- Purpose: a red line round the rim of a natural wood basket, with a pale border showing above and below it.
- It lies on a hoop 12 mm high whose outer face is at 89.4 mm radius. The hoop's 2 mm thick ends overlap between 70° and 110°, and this part is wrapped on together with it.
- Tack heads 3.2 mm across hold it at mid-height, at 15°, 45°, 75° and so on.
- At 0° and 180° a 3 mm rivet passes through, and a 12.5 mm wooden spacer presses on it with 28 N.
- It carries no other load.
- The handle's legs pass 99 mm from the axis.
- Used indoors and wiped with a damp cloth.
- 10,000 pieces a year.

Since the strip only shows colour, it is dyed maple veneer 0.6 mm thick, which bends easily round the rim. Being a separate strip, it leaves the hoop behind it pale.

At 10 mm wide on a 12 mm hoop, it leaves a 1 mm border above and below. The 3.2 mm tack heads sit well inside its edges.

It follows the hoop through the overlap from 70° to 110°. The outer layer rises 2.65 mm there: 2 mm of hoop, 0.6 mm of trim and 0.05 mm of clearance. The tacks at 75° and 105° hold both ends.

Holes of 3.2 mm at 0° and 180° let the rivets through with 0.2 mm of play. I drill them after the strip is tacked in place, because holes made beforehand would have to meet those in the hoop after wrapping.

The part in CadQuery (millimetres):

```python
"""Rim trim."""

from math import acos, cos, degrees, radians, sin
import cadquery as cq

FLOOR_D = 176
NOTCH_DEPTH = 2.4
UPRIGHT_T, RED_T = 1.2, 0.6
WALL_T = UPRIGHT_T + RED_T
WALL_IN = FLOOR_D / 2 - NOTCH_DEPTH
WALL_OUT = WALL_IN + WALL_T
RIM_BAND_T = 2
INNER_BAND_T = 1.5
TRIM_W, TRIM_T = 10, RED_T
RIM_IN = WALL_IN - INNER_BAND_T
RIM_OUT = WALL_OUT + RIM_BAND_T + TRIM_T
LAP = 40  # degrees; two tacks go through it, one near each end
LAP_GAP = 0.05
KNEE_OFFSET = 40  # the bend at the top of the ramp is this much tighter than the hoop
RIM_STEP = RIM_BAND_T + TRIM_T + LAP_GAP
RIM_LAP_AT = 90
PIVOT_ANGLES = (0, 180)
PIVOT_HOLE = 3.2  # in the wall, drilled in one pass through the tacked rim
RIM_GRIP = RIM_OUT - RIM_IN


def polar(r, angle, centre=(0, 0)):
    """A point at a radius and an angle in degrees about a centre."""
    return (centre[0] + r * cos(radians(angle)), centre[1] + r * sin(radians(angle)))


def hoop_points(r, step, lap_at):
    """Points of a lapped hoop: an arc at r, a ramp, a knee, and an arc at r + step."""
    ramp = degrees(acos(KNEE_OFFSET / (KNEE_OFFSET + step)))
    start = lap_at - LAP / 2
    first = 360 - ramp
    knee = polar(KNEE_OFFSET + step, start)
    knee_r = r - KNEE_OFFSET
    return [
        polar(r, start),
        polar(r, start + first / 2),
        polar(r, start + first),
        polar(knee_r, start - ramp, knee),
        polar(knee_r, start - ramp / 2, knee),
        polar(r + step, start),
        polar(r + step, lap_at),
        polar(r + step, lap_at + LAP / 2),
    ]


outer = hoop_points(RIM_OUT, RIM_STEP, RIM_LAP_AT)
inner = hoop_points(RIM_OUT - TRIM_T, RIM_STEP, RIM_LAP_AT)

strip = (
    cq.Workplane("XY", origin=(0, 0, -TRIM_W / 2))
    .moveTo(*outer[0])
    .threePointArc(outer[1], outer[2])
    .lineTo(*outer[3])
    .threePointArc(outer[4], outer[5])
    .threePointArc(outer[6], outer[7])
    .lineTo(*inner[7])
    .threePointArc(inner[6], inner[5])
    .threePointArc(inner[4], inner[3])
    .lineTo(*inner[2])
    .threePointArc(inner[1], inner[0])
    .close()
    .extrude(TRIM_W)
)

for angle in PIVOT_ANGLES:
    drill = (
        cq.Workplane("YZ", origin=(RIM_IN, 0, 0))
        .circle(PIVOT_HOLE / 2)
        .extrude(2 * RIM_GRIP)
        .rotate((0, 0, 0), (0, 0, 1), angle)
    )
    strip = strip.cut(drill)

result = strip
```
